Design the handle of one pole of a two-pole breaker; a bar joins it to its twin. We need 1,000,000 a year.

Measure from the axle's centre and the middle of the handle's width.
- Axle: steel, 2 mm. Swing: 74 degrees.
- Housing: slot 10.6 mm wide; round room of 5.4 mm radius behind it, which opens to 8.1 mm behind the axle, over the link's whole swing. The slot's end faces stop the handle, each 1.9 mm beside a line through the axle, 37 degrees either side of centre. The housing reaches out to 7.4 mm.
- Joining bar: sits from 8.6 to 13.6 mm out, with pockets 3.9 x 10.5 mm and 3.2 mm deep, and barbs 1 mm high at their mouth.
- Link: 1.5 mm wire, 5.9 mm from the axle, 149 degrees round from the grip's centre line. It enters from one side; on the other, an indicator fills the space up to 0.5 mm past the middle.
- Return spring: round the axle, 5.8 mm outside, 0.4 mm wire, entering from the indicator's side.
- Load: 25 N at 13.6 mm, against a stop.

Grip, crank and spring housing share one axle and 10.2 mm of width, so I make them one moulding in PA6-GF30 V0.

A drum of 5 mm radius turns in the housing. The stem is 3.8 mm thick, so it lies flat on the slot's ends, and 11.8 mm long, to the bottom of the bar's pocket. Grooves 0.5 mm deep on both faces take the barbs. They leave 2.8 mm, the weakest section: 25 x (13.6 - 8.5) / (10.2 x 2.8² / 6) = about 10 MPa.

The crank starts 0.9 mm past the middle, which carries it beside the indicator. Its hole is 1.7 mm for the 1.5 mm wire.

A ring-shaped pocket 7.5 mm deep holds the spring round a 4.2 mm hub and cores the drum; a slot takes the spring's leg. Everything draws along the axle, and the mould parts under the crank, so no slide is needed.

CAD program (CadQuery, mm):

```python
"""Handle. Origin on its axle, lying at OFF."""

import math
import cadquery as cq


def polar(r, angle):
    return (r * math.cos(math.radians(angle)), r * math.sin(math.radians(angle)))


DRAFT = 0.6
PLAY = 0.1
DRUM_R = 5
HANDLE_W = 10.2
SWING = 74
BAR_FROM = 8.6
STEM_T, STEM_L, POCKET, BARB, BARB_H = 3.8, 11.8, 7.5, 0.4, 1
AXLE_D = 2
HUB_D = 4.2
CRANK_R, CRANK_A = 5.9, 276
LINK_D = 1.5
ARM_Z = 0.9
CRANK = polar(CRANK_R, CRANK_A)
HANDLE_SPRING = (0.4, 2.7, 7.75, 0.44, 9.5, 4)


def level(z):
    return cq.Workplane("XY", origin=(0, 0, z))


def rect(z, x0, x1, y0, y1):
    return level(z).moveTo((x0 + x1) / 2, (y0 + y1) / 2).rect(abs(x1 - x0), abs(y1 - y0))


def stem(z, amount):
    """The drafted stem, with grooves for the tie bar's barbs between foot and head."""
    half = STEM_T / 2
    neck = half - BARB - PLAY
    groove_from, groove_to = BAR_FROM - PLAY, BAR_FROM + BARB_H
    foot = rect(z, -half, half, 0, groove_from).extrude(amount, taper=DRAFT)
    middle = rect(z, -neck, neck, groove_from - 1, groove_to + 1).extrude(amount, taper=DRAFT)
    head = (
        level(z)
        .polyline([
            (-half, groove_to),
            (half, groove_to),
            (half, STEM_L - 0.6),
            (half - 0.6, STEM_L),
            (-half + 0.6, STEM_L),
            (-half, STEM_L - 0.6),
        ])
        .close()
        .extrude(amount, taper=DRAFT)
    )
    return foot.union(middle).union(head)


def spring_pocket():
    """The handle spring's room in the drum, round the hub."""
    room = level(-HANDLE_W / 2).circle(HANDLE_SPRING[1] + 0.65).extrude(POCKET, taper=DRAFT)
    hub = level(POCKET - HANDLE_W / 2).circle(HUB_D / 2).extrude(-POCKET, taper=DRAFT)
    return room.cut(hub)


wire, radius = HANDLE_SPRING[:2]

part = cq.Workplane("XY")
for s in (1, -1):
    amount = s * HANDLE_W / 2 - ARM_Z
    half = level(ARM_Z).circle(DRUM_R).extrude(amount, taper=DRAFT)
    half = half.union(stem(ARM_Z, amount).rotate((0, 0, 0), (0, 0, 1), SWING / 2))
    if s > 0:  # the crank passes beside the indicator
        crank = (
            level(ARM_Z)
            .pushPoints([(CRANK[0] / 2, CRANK[1] / 2)])
            .slot2D(CRANK_R + 3.5, 3.5, CRANK_A)
            .extrude(amount, taper=DRAFT)
        )
        part = half.union(crank)
    else:
        part = part.union(half)

part = part.cut(spring_pocket())

# slot for the spring's leg
part = part.cut(
    rect(-HANDLE_W / 2, radius + wire / 2 - 1, radius + wire / 2, -DRUM_R - 1, -1).extrude(2.4)
)

part = part.cut(cq.Workplane("XY").circle((AXLE_D + PLAY) / 2).extrude(HANDLE_W, both=True))
part = part.cut(
    cq.Workplane("XY").pushPoints([CRANK]).circle((LINK_D + 0.2) / 2).extrude(HANDLE_W, both=True)
)

result = part
```
